- Anchors the stay that stops a cabinet door, on the door's inside. One for each machine, 60 a year.
- Datum: the door's inner face, its top edge and the hinge pin's axis.
- The stay is a flat strip, 20 mm wide with a round end. It turns on the head of an upright M6 screw, 24 mm from the door's face and 120 mm from the hinge pin. The strip's underside lies 26 mm below the top edge.
- The door is 1.9 mm steel sheet, 370 mm wide. The hinge pin's axis stands 5 mm outside its edge, 190 mm from its middle. Its outside must stay smooth and closed to dust.
- Room: the door's gasket leaves 322 mm of width, from 24 mm below the top edge. Switches begin 70 mm below that edge.
- Load: with the door pulled hard against its stop, the stay puts 920 N on the screw: 810 N along the door toward the hinge, and 440 N straight off it.

The stay pulls at a point 24 mm off a thin door, so the load must be spread before it reaches the sheet. 810 N x 24 mm is 19 N m, which a short bracket would put into a small patch of the door's skin. This angle is therefore 306 mm long, nearly the whole 322 mm inside the gasket.

Its 25 mm foot is welded to the door's inner face, so no screw shows or leaks outside. DC01 of 1.9 mm, as thick as the door, welds to it evenly, and both are coated together. One bend makes the part.

The level leg reaches 36 mm from the door, 12 mm past the screw's centre. The stay's round end, 10 mm in radius, thus lies fully on it at every door angle. The leg's free corners are rounded to 5 mm, since hands reach past them.

The 6.6 mm hole takes the M6 screw. The pull on its edge is 920 N / (6 x 1.9 mm) = 81 MPa, which the sheet carries.

CAD program (FreeCAD, mm):

```python
"""Stay angle, as it sits on the shut door, with z upward.

x = 0 is the door's middle; the hinge pin is at x = 190.
y = 0 is the screw's centre; the door's inner face is at y = -24.
z = 0 is the strip's underside, 26 mm below the door's top edge.
"""

import math
import FreeCAD as App
import Part
from FreeCAD import Vector

SHEET = 1.9
BEND_R = 1.9
STAY_X = (70, 25)
ANGLE_L, ANGLE_NOSE, ANGLE_CORNER = 306, 12, 5
ANGLE_FOOT, ANGLE_REACH = 25, 24
CLEARANCE = {4: 4.5, 6: 6.6, 8: 9, 10: 12, 12: 13.5, 16: 17.5}
X = Vector(1, 0, 0)


def folded(points, thickness=SHEET, radius=BEND_R):
    """The section of a sheet that is bent along this middle line."""
    (nose, level), (heel, _), (_, leg) = points
    half = thickness / 2
    outer = radius + thickness
    # centre of the bend
    y, z = heel + half + radius, level - half - radius
    diagonal = math.sqrt(0.5)

    a = Vector(0, nose, level + half)
    b = Vector(0, y, level + half)
    c = Vector(0, heel - half, z)
    d = Vector(0, heel - half, leg)
    e = Vector(0, heel + half, leg)
    f = Vector(0, heel + half, z)
    g = Vector(0, y, level - half)
    h = Vector(0, nose, level - half)
    outer_mid = Vector(0, y - outer * diagonal, z + outer * diagonal)
    inner_mid = Vector(0, y - radius * diagonal, z + radius * diagonal)

    edges = [
        Part.LineSegment(a, b).toShape(),
        Part.Arc(b, outer_mid, c).toShape(),
        Part.LineSegment(c, d).toShape(),
        Part.LineSegment(d, e).toShape(),
        Part.LineSegment(e, f).toShape(),
        Part.Arc(f, inner_mid, g).toShape(),
        Part.LineSegment(g, h).toShape(),
        Part.LineSegment(h, a).toShape(),
    ]
    return Part.Face(Part.Wire(edges))


reach = ANGLE_REACH
leg = -ANGLE_FOOT
thickness = SHEET
radius = BEND_R
hole_x = STAY_X[0]

level, heel = -thickness / 2, thickness / 2 - reach
section = folded([(ANGLE_NOSE, level), (heel, level), (heel, leg)], thickness, radius)
angle = section.translated(X * (-ANGLE_L / 2)).extrude(X * ANGLE_L)

# upright edges at the two ends of the nose
corners = [
    e for e in angle.Edges
    if abs(e.CenterOfMass.y - ANGLE_NOSE) < 1e-4 and abs(e.Length - thickness) < 1e-4
]
angle = angle.makeFillet(ANGLE_CORNER, corners)

hole = Part.makeCylinder(CLEARANCE[6] / 2, thickness + 2, Vector(hole_x, 0, -thickness - 1))
angle = angle.cut(hole)

result = angle
Part.show(result)
```
